A cargo drone carries a stereo camera in a housing at its nose. The housing is open at the front, and we need the frame that closes it round the camera. Measure from the centre of the housing's front face.
- The face is 138 wide and 46 high, with corners of radius 17.
- The camera has its own mounting. Its body, 124 x 29 with fully rounded ends, is centred 5 mm up and stands 5 mm proud of the face.
- Four lenses, at most 13 mm across, lie on the camera's middle line within 52 mm of its centre. None may be covered.
- Bosses in the housing take thread-forming screws: 2.9 mm at 47 to each side and 17 down, 2.2 mm at 62 to each side and 17 up.
- It meets rain and flying grit. 60 a year.

The frame has to follow the housing's outline and clear a camera that stands 5 mm out of it, so I make it 8 mm thick with a pocket at the back. The pocket is 125 x 30 and 6 deep: 0.5 mm of play all round and 1 in front, to keep the frame off the camera. That leaves a front lip of 2 mm, with a 113 x 16 slot that shows all four lenses and covers the camera's edge.

Only 0.3 mm in front would be too little: a sintered pocket can be 0.3 mm too shallow, and the housing and the camera add their own errors, so the frame could press on the camera and upset its calibration.

The camera sits high, so only 3 mm of frame is left above the pocket. The larger screws therefore go into the deep lower bar and the small ones into the upper corners. All four heads are sunk, with 3 mm of material under them. At the corners the recess runs out through the edge.

Alone, the frame wouldn't keep rain out: water could run through the slot and the open gap round the camera, and through the joint with the housing. Both are closed when the frame is fitted, with neutral-cure silicone: a 2.5 mm bead on the lip all round the slot, midway between the slot and the camera's edge, and another on the housing's front face, along its rim and round the four screw holes. In the 1 mm gap the first bead spreads to about 5 mm. The lip covers the camera's edge by at least 5.5 mm, so the silicone stays clear of the lenses. The screws are tightened while it is wet, so that it doesn't push on the camera. To take the frame off, both beads are cut.

The front edge has a 2 mm chamfer. Sintered PA12 gives pocket, slot and recesses in one piece, and 60 a year wouldn't pay for a mould.

The model, in FreeCAD:

```python
"""Bezel. Its front faces -y and z is up. The centre of the housing's front face is at (0, -194, 1); the heights in the constants count from 461 below the origin.
Fitted with a bead of neutral-cure silicone on the lip round the slot, and another on the housing's rim and round its screw holes."""

import math
import FreeCAD as App
import Part
from FreeCAD import Vector

ARM_Z = 461
CLEAR = {2.2: 2.5, 2.5: 2.9, 3: 3.4, 4: 4.5}  # clearance holes
NOSE_Y, NOSE_W, NOSE_H, NOSE_R, NOSE_Z, BEZEL_T = -202, 138, 46, 17, 462, 8
CAMERA = (124, 26, 29)
CAMERA_Z = 467
CAMERA_Y = -173
BEZEL_SCREWS, BEZEL_CORNER_SCREWS = [(-47, 445), (47, 445)], [(-62, 479), (62, 479)]
Y = Vector(0, 1, 0)


def rod(d, start, way, length):
    return Part.makeCylinder(d / 2, length, start, way)


def stroke(a, b, width, depth):
    """A wall of even width along a line, with round ends, extruded along y."""
    along = (b - a).normalize() * (width / 2)
    side = along.cross(Y)
    wire = Part.Wire([
        Part.LineSegment(a + side, b + side).toShape(),
        Part.Arc(b + side, b + along, b - side).toShape(),
        Part.LineSegment(b - side, a - side).toShape(),
        Part.Arc(a - side, a - along, a + side).toShape(),
    ])
    return Part.Face(wire).extrude(Y * depth)


def slot(length, width, y, z, depth):
    half = (length - width) / 2
    return stroke(Vector(-half, y, z - ARM_Z), Vector(half, y, z - ARM_Z), width, depth)


back = NOSE_Y + BEZEL_T
part = Part.makeBox(NOSE_W, BEZEL_T, NOSE_H, Vector(-NOSE_W / 2, NOSE_Y, NOSE_Z - ARM_Z - NOSE_H / 2))
corners = [e for e in part.Edges if abs(e.CenterOfMass.y - (NOSE_Y + back) / 2) < 0.01]
part = part.makeFillet(NOSE_R, corners)
front = [e for e in part.Edges if abs(e.CenterOfMass.y - NOSE_Y) < 0.01]
part = part.makeChamfer(2, front)

pocket = back - CAMERA_Y + CAMERA[1] + 1  # 1 clear of the camera's front
part = part.cut(slot(CAMERA[0] + 1, CAMERA[2] + 1, back - pocket, CAMERA_Z, pocket))
part = part.cut(slot(113, 16, NOSE_Y, CAMERA_Z, BEZEL_T))

for x, z in BEZEL_SCREWS:
    start = Vector(x, NOSE_Y, z - ARM_Z)
    part = part.cut(rod(CLEAR[3], start, Y, BEZEL_T))
    part = part.cut(rod(6, start, Y, BEZEL_T - 3))
for x, z in BEZEL_CORNER_SCREWS:
    start = Vector(x, NOSE_Y, z - ARM_Z)
    part = part.cut(rod(CLEAR[2.2], start, Y, BEZEL_T))
    part = part.cut(stroke(start, start + Vector(math.copysign(3, x), 0, 3), 4.8, BEZEL_T - 3))

result = part.removeSplitter()
Part.show(result)
```
